- Where it goes: the front opening of a turning sensor head on a drone, over a laser rangefinder.
- Datum: x from the head's centreline, z up from the underside of its floor, depth forward from the rangefinder's face.
- Opening: 17.7 mm wide at its sill, z 2.45, with R1.8 lower corners; its sides lean out 0.7° upward. A cap closes it at z 14.2.
- The sill has a pocket, 3 mm wide and 0.5 deep, at x -3, under the rear 0.7 mm of the part.
- Lenses, both at z 8.2: receiver 9 mm across at x 3.2, its crown 1.6 mm forward; emitter 3.8 mm across at x -5.2. Nothing may cover them.
- The head's wall ends about 1.3 mm forward of the rangefinder's face.
- Knocks in a bag, sun, dry weather.
- Number: 50,000 a year.

As the lenses must stay uncovered, this is an opaque mask with two holes, not a pane. Between and beside the holes only narrow webs remain, so I use tough polycarbonate, in black, injection moulded.

The plate is 1.1 mm thick and lies against the rangefinder, to which it is bonded. Its outline leaves 0.05 mm at the sill, sides and cap. The leaning sides let it fill the opening evenly.

The holes are 9.2 and 4 mm across, 0.1 mm clear of each lens. That leaves 1.8 mm between them and 1.1 mm under the larger one, a full wall for the plastic to flow through.

A rim, 0.7 mm wide, stands 0.5 mm proud round the edge. It reaches 1.6 mm forward, level with the receiver's crown, so a flat object meets the rim as soon as the lens.

The gate is at the back of the lower edge, and its scar hides in the sill's pocket. The pocket is closed in front, where the scar would catch on the sill, so the part is bonded to the rangefinder first and both are lowered into the head before the cap goes on.

CAD program (CadQuery, mm):

```python
"""Turret window. Forward is -y, and the rangefinder's face is at y = -12.4; x and z are the brief's."""

import math
import cadquery as cq

RIB_DRAFT = 0.7
PLAY = 0.1
TURRET_SPLIT = 14.2
WINDOW_T, WINDOW_RIM = 1.1, (0.7, 0.5)  # the rim's width and height
WINDOW_HALF, WINDOW_SILL, OPTICS_Z, RECEIVER, EMITTER = 8.8, 2.5, 8.2, (3.2, 9), (-5.2, 3.8)  # x, diameter; the sill leaves a whole wall under the receiver
WINDOW_R = 1.8
FINDER = (17, -12.4, -2.5, 3, 13.4)


def tan(degrees):
    return math.tan(math.radians(degrees))


FRONT = "XZ"  # outlines (x, z), drawn along -y


def window_notch():
    top = TURRET_SPLIT - PLAY / 2
    wide = WINDOW_HALF + (top - WINDOW_SILL) * tan(RIB_DRAFT)
    return [(-WINDOW_HALF, WINDOW_SILL), (WINDOW_HALF, WINDOW_SILL), (wide, top), (-wide, top)]


window = (
    cq.Workplane(FRONT)
    .workplane(offset=-FINDER[1])
    .polyline(window_notch())
    .close()
    .extrude(WINDOW_T + WINDOW_RIM[1])
    .edges("|Y and <Z")
    .fillet(WINDOW_R)
)

# the recess inside the rim
recess = (
    cq.Workplane(FRONT)
    .workplane(offset=WINDOW_T - FINDER[1])
    .polyline(window_notch())
    .close()
    .offset2D(-WINDOW_RIM[0])
    .extrude(WINDOW_RIM[1])
    .edges("|Y")
    .fillet(WINDOW_R - WINDOW_RIM[0])
)
window = window.cut(recess)

for x, d in (RECEIVER, EMITTER):
    window = window.cut(
        cq.Workplane(FRONT)
        .workplane(offset=-FINDER[1])
        .center(x, OPTICS_Z)
        .circle(d / 2 + PLAY)
        .extrude(WINDOW_T)
    )

result = window
```
